Design the rear end panel of the vacuum equipment box on a glazing robot. It faces the driver and closes a shell folded from 2 mm steel, 435 mm high and 203 mm deep, with 4 mm outside corners.

It carries seven panel units, all with M22 necks, heads 30 mm across, nuts 31 mm across corners and bodies 40 mm deep:
- a green grip lamp for each of two vacuum circuits
- an amber overload lamp
- a sounder
- a 5-second release button for the overload
- the pumps' key switch
- the 230 V charging inlet, which needs a welded earth stud near it

Pumps fill the lowest 125 mm of the box, and switches hang 77 mm down from its top, right behind the panel. The side toward the mast is closed; the opposite side has a removable cover. Rain hits this panel directly. 120 a year.

Pumps below and switches above leave a band from 125 to 358 mm above the bottom edge. All seven holes lie in it.

The three lamps share one row, 320 mm up, where the driver sees them together. Sounder and release button sit 50 mm below, the button right under the amber lamp that it answers. In the row the closest holes are 45 mm apart, which leaves 14 mm between nuts for a spanner. The key switch is 27 mm from the cover's side, where hand and wiring reach it easily. The mains inlet is at the mast side, away from the controls, with bare panel above it for the earth stud.

The holes are 22.5 mm for the M22 necks. There are no vents, but that alone does not keep rain out: the welded seam is open between its stitches, and the cover meets the panel's edge metal to metal. So the whole seam gets paintable sealant after welding, the cover gets a foam strip all round (along the panel alone, it would hold the cover off the shell and let rain in there), and all seven units must be IP65 or better, with a seal under the head.

The panel is 2 mm DC01 like the shell, 203 x 435 mm with 4 mm corners, so it covers the shell's ends and is stitch-welded to them. One laser cut makes it; there are no bends.

CAD program (CadQuery, mm):

```python
"""Vacuum box rear."""

import cadquery as cq

MAST_Y = 50
BOX_DEPTH = 203
BOX_Z = 675
BOX_T = 2
BOX_R = 2
VACUUM_BOX_H = 435
SIGNALS = {"Grip lamp": [(105, 995), (150, 995)], "Overload lamp": [(205, 995)], "Sounder": [(150, 945)], "Release button": [(205, 945)]}  # facing the tiller
KEY_AT = (226, 885)
INLET_AT = (82, 860)
PANEL_THREAD = 22


def box_end(height, holes, d):
    """Its holes are measured from the robot's middle and from the floor."""
    return (
        cq.Workplane("XY")
        .box(BOX_DEPTH, height, BOX_T, centered=False)
        .edges("|Z")
        .fillet(BOX_R + BOX_T)
        .faces(">Z")
        .workplane(origin=(0, 0, 0))
        .pushPoints([(y - MAST_Y, z - BOX_Z) for y, z in holes])
        .hole(d)
    )


def make_vacuum_box_rear():
    """Shut against rain: the pumps breathe through the window in the box's floor."""
    return box_end(VACUUM_BOX_H, sum(SIGNALS.values(), [KEY_AT, INLET_AT]), PANEL_THREAD + 0.5)


result = make_vacuum_box_rear()
```
